A long gripper head needs a member along each side to join its end plates and keep its grippers level. Yearly number: 60. The end plates' inner faces are 1,306 mm apart. Use the middle of that length and the member's centre height as datum. Each end plate has clearance holes for M10 at ±40 mm in height. Five cross bars butt against the member's inner face at 0, ±197.5 and ±497.5 mm along it. Each bar end has two M8 threads, at heights 0 and −50 mm. The end plates' holes lie 12.5 mm outside that inner face. The middle bar brings 600 N downward as the head accelerates. The whole head is lifted 25 times a minute.

Stiffness matters here more than strength, and so does mass. A 6061 bar 25 mm thick and 130 mm high weighs 11.5 kg; the same bar in steel would weigh about 33 kg.

With 600 N at the middle of 1,306 mm it bends about 0.1 mm, which keeps the grippers level. Standard flat bar gives the section. It is sawn, then milled to length, because its ends set the end plates square.

Each end has two M10 threads, 24 mm deep and 80 mm apart. They sit in the middle of the 25 mm thickness, in line with the end plates' holes. Ten 9 mm holes pass the M8 screws into the cross bars. One row lies on the centre line, where bending stress is lowest.

CAD program (build123d, mm):

```python
"""Side beam."""

from functools import cache
from build123d import *

BOTH = (-1, 1)


def pm(*sizes):
    return [side * size for size in sizes for side in BOTH]


def grid(us, vs):
    return [(u, v) for u in us for v in vs]


def row(count, pitch):
    return [(k - (count - 1) / 2) * pitch for k in range(count)]


CLEAR = {4: 4.5, 5: 5.5, 6: 6.6, 8: 9, 10: 11, 12: 13.5, 14: 15.5}  # ISO 273, medium
PITCH = {4: 0.7, 5: 0.8, 6: 1, 8: 1.25, 10: 1.5, 12: 1.75, 14: 2, 16: 2, 24: 3}
TAP_DRILL = {4: 3.3, 5: 4.2, 6: 5, 8: 6.8, 10: 8.5, 12: 10.2, 14: 12, 16: 14, 24: 21}
THICK = 20
BOTTLE, CARTON = 75, (250, 320)
BEAM = 100
BEAM_Y = 1010
RAIL_30 = (28, 26, 20.5, 80, 8, 14, 12, 45, 6)
RAIL_25 = (23, 22, 16.6, 60, 6, 11, 9, 40, 5.5)
TRAVERSE_PAD = (40, 15)
TRAVERSE_RAIL_Y = BEAM_Y - BEAM / 2 - TRAVERSE_PAD[1]
COLUMN = (60, 140)
CARRIAGE_T = 15
CARRIAGE_Y = TRAVERSE_RAIL_Y - RAIL_30[7]
TOWER_BACK = CARRIAGE_Y - CARRIAGE_T
TOWER_FRONT = TOWER_BACK - COLUMN[1]
LIFT_PAD = (30, 10, 860)
LIFT_RAIL_Y = TOWER_FRONT - LIFT_PAD[1]
SLIDE_Y = LIFT_RAIL_Y - RAIL_25[7]
SLIDE_FACE, SHIM = SLIDE_Y - THICK, (40, 2)  # shims 40 square and 2 thick lie between each end plate and the slide that lifts it
HEAD_Y = SLIDE_FACE - SHIM[1]
HEAD_TOP = 2235
HEAD_INSIDE = HEAD_Y - THICK
SIDE_BEAM = (25, 130)
SIDE_BEAM_Z = HEAD_TOP - SIDE_BEAM[1] / 2
SIDE_BEAM_SCREW = 40
SPREAD_Z = 2145
SPREAD_BRIDGE_T = 15
SPREAD_BRIDGE_SCREW = 25
SPREAD_REACH = 50
GROUP_PITCH, CARTON_PITCH = 4 * BOTTLE, CARTON[1]  # the cartons stand nose to tail
GROUP_YS, CARTON_YS = row(4, GROUP_PITCH), row(4, CARTON_PITCH)
SPREADS = {"inner": (GROUP_YS[2], CARTON_YS[2] - GROUP_YS[2]), "outer": (GROUP_YS[3], CARTON_YS[3] - GROUP_YS[3])}
CARRIER_Y = 90  # of a plate that carries a group of grippers, from the middle of that group
SPREAD_BRIDGE_Y = CARRIER_Y - SPREAD_REACH + SPREAD_BRIDGE_T / 2


def on_y(y):
    """The plane across Y whose points are (x, z)."""
    return Plane.XZ.offset(-y)


def slab(plane, us, vs, t, corner=0, mode=Mode.ADD):
    """A rectangle between limits, t thick about the plane."""
    w, h = abs(us[1] - us[0]), abs(vs[1] - vs[0])
    with BuildSketch(plane) as outline:
        with Locations((sum(us) / 2, sum(vs) / 2)):
            RectangleRounded(w, h, corner) if corner else Rectangle(w, h)
    extrude(outline.sketch, t / 2, both=True, mode=mode)


def holes(plane, points, d, depth=None):
    """Holes from a face, through all if no depth is given. A thread is a hole of its major diameter."""
    with Locations(plane):
        with Locations(*points):
            Hole(d / 2, depth)


def blind_threads(plane, points, d, depth):
    holes(plane, points, d, depth)
    holes(plane, points, TAP_DRILL[d], depth + 3 * PITCH[d])


SPREAD_SCREW_ZS = [SPREAD_Z + dz for dz in pm(SPREAD_BRIDGE_SCREW)]
HEAD_BAR_YS = [0, *pm(*[y + SPREAD_BRIDGE_Y for y, _ in SPREADS.values()])]


@cache
def make_side_beam():
    with BuildPart() as beam:
        slab(Plane.YZ, pm(HEAD_INSIDE), pm(SIDE_BEAM[1] / 2), SIDE_BEAM[0])
        holes(Plane.YZ, grid(HEAD_BAR_YS, [z - SIDE_BEAM_Z for z in SPREAD_SCREW_ZS]), CLEAR[8])
        for y in pm(HEAD_INSIDE):
            blind_threads(on_y(y), grid([0], pm(SIDE_BEAM_SCREW)), 10, 24)
    return beam.part


result = make_side_beam()
```
